- Takes the current from one end of a row of AAA cells to a soldered lead: 0.35 A steady, 0.9 A when a motor starts.
- Datum: the cell's axis and the slot's back face, in mm.
- Slot in an ABS wall, open at the bottom: 9.2 wide, 0.35 deep at its top, which is 4.1 above the axis. Lips cover 0.8 of each side and stand out to 1.5 from the slot's back, so that only a cell's plus knob, 1.2 high, or a spring gets between them.
- Above the slot the wall has a notch 4.4 wide, centred 1.6 beside the axis; its floor is 2.1 above the axis. The wall is 1.3 thick behind the slot.
- The cell presses with about 5 N. In one of the two places a coil spring, 4.2 inside, is soldered on to meet the cell's minus end.
- The lead is 0.8 thick and soldered from above; the ABS must not melt.
- Once the leads are on, a gearbox comes to lie over one tag, 6.6 above the axis, and a circuit board stands beyond the other, 5.5 out from the slot's back.
- It has to stay put when cells are changed.
- Needed: 200,000 a year.

A thin, springy plate that conducts and solders well is a job for brass strip. I stamp it from 0.3 mm C260 and plate it with nickel.

The plate is 8 mm high and slides up into the slot until it meets the top. Barbs on both edges are wider than the slot and bite into the ABS.

A dimple 0.6 mm high, 3 mm across its top, meets the cell. Its foot is 4.2 mm wide and so centres the spring where one is fitted.

The solder tag is 2.4 mm wide and goes in upright through the notch. It is then folded outward over the wall with a 0.5 mm inner radius, so that a contact whose barbs slip catches on the notch's floor after 2.7 mm and can't come out with a cell.

The folded tag reaches 4.6 mm out from the slot's back. Its 1 mm eye lies about 3 mm from the nearest plastic, which keeps the iron off the wall. But the brass carries heat too: about 4 W along the tag, into a plate that takes only 0.07 J/K, so the ABS round it could soften in about 2 s. Cold jaws must therefore grip the tag between wall and eye while the lead is soldered.

The part in CadQuery (millimetres):

```python
"""End contact. The cell's axis is the z axis, y points up, and z runs from the slot's back face (z = 0) toward the cell.

CELL_Z, CONTACT_Z and TAG_Z are heights in the whole product, where the cell's axis lies at CELL_Z.
"""

import math
import cadquery as cq

CELL_Z = 12.9
CONTACT_T, CONTACT_HALF, CONTACT_Z, DIMPLE = 0.3, 4.6, (9, 17), (3, 0.6)
TAG_X, TAG_W, TAG_Z, TAG_R, TAG_L = -1.6, 2.4, 18, 0.5, 4.6  # the solder tag, folded out through the wall's notch
TAG_HOLE = 1
TAG_EYE = 1
TAG_FOLD = TAG_Z - CONTACT_T - TAG_R
CONTACT_CORNER, CONTACT_BARB = 0.15, 0.35


def contact_outline(half, tag):
    """A cell contact in the flat, about the cells' axis: barbs on both edges bite into the slot. tag: its length, or 0."""
    low, high = (z - CELL_Z for z in CONTACT_Z)
    edge = [(half - 0.3, low), (half - 0.3, low + 1), (half + CONTACT_BARB, low + 1.1), (half - 0.1, low + 3), (half - 0.1, high - 0.4), (half - 0.5, high)]
    ear = [(TAG_X + TAG_W / 2, high), (TAG_X + TAG_W / 2, high + tag), (TAG_X - TAG_W / 2, high + tag), (TAG_X - TAG_W / 2, high)]
    return edge + (ear if tag else []) + [(-x, y) for x, y in edge[::-1]]


def end_contact_plate():
    """The flat plate with its dimple, up to the line where the tag's bend begins."""
    d, height = DIMPLE
    dimple = cq.Workplane("XY").circle(d / 2 + height).extrude(height, taper=45)
    return (
        cq.Workplane("XY")
        .polyline(contact_outline(CONTACT_HALF, TAG_FOLD - CONTACT_Z[1]))
        .close()
        .extrude(CONTACT_T)
        .edges("|Z and (not >Y)")
        .fillet(CONTACT_CORNER)
        .union(dimple.translate((0, 0, CONTACT_T)))
        .cut(dimple)
    )


def folded_tag():
    """The bend and the solder tag beyond it, with the eye for the wire."""
    fold, top = TAG_FOLD - CELL_Z, TAG_Z - CELL_Z
    outer, s = TAG_R + CONTACT_T, math.sqrt(0.5)
    eye = (
        cq.Workplane("XZ", origin=(TAG_X, top, TAG_EYE - TAG_L))
        .circle(TAG_HOLE / 2)
        .extrude(1, both=True)
    )
    return (
        cq.Workplane("YZ", origin=(TAG_X, 0, 0))
        .moveTo(fold, 0)
        .lineTo(fold, CONTACT_T)
        .threePointArc((fold + outer * s, outer * s - TAG_R), (top, -TAG_R))
        .lineTo(top, -TAG_L)
        .lineTo(top - CONTACT_T, -TAG_L)
        .lineTo(top - CONTACT_T, -TAG_R)
        .threePointArc((fold + TAG_R * s, TAG_R * s - TAG_R), (fold, 0))
        .close()
        .extrude(TAG_W / 2, both=True)
        .faces("<Z")
        .edges("|Y")
        .fillet(CONTACT_CORNER)
        .cut(eye)
    )


def make_end_contact():
    return end_contact_plate().union(folded_tag())


result = make_end_contact()
```
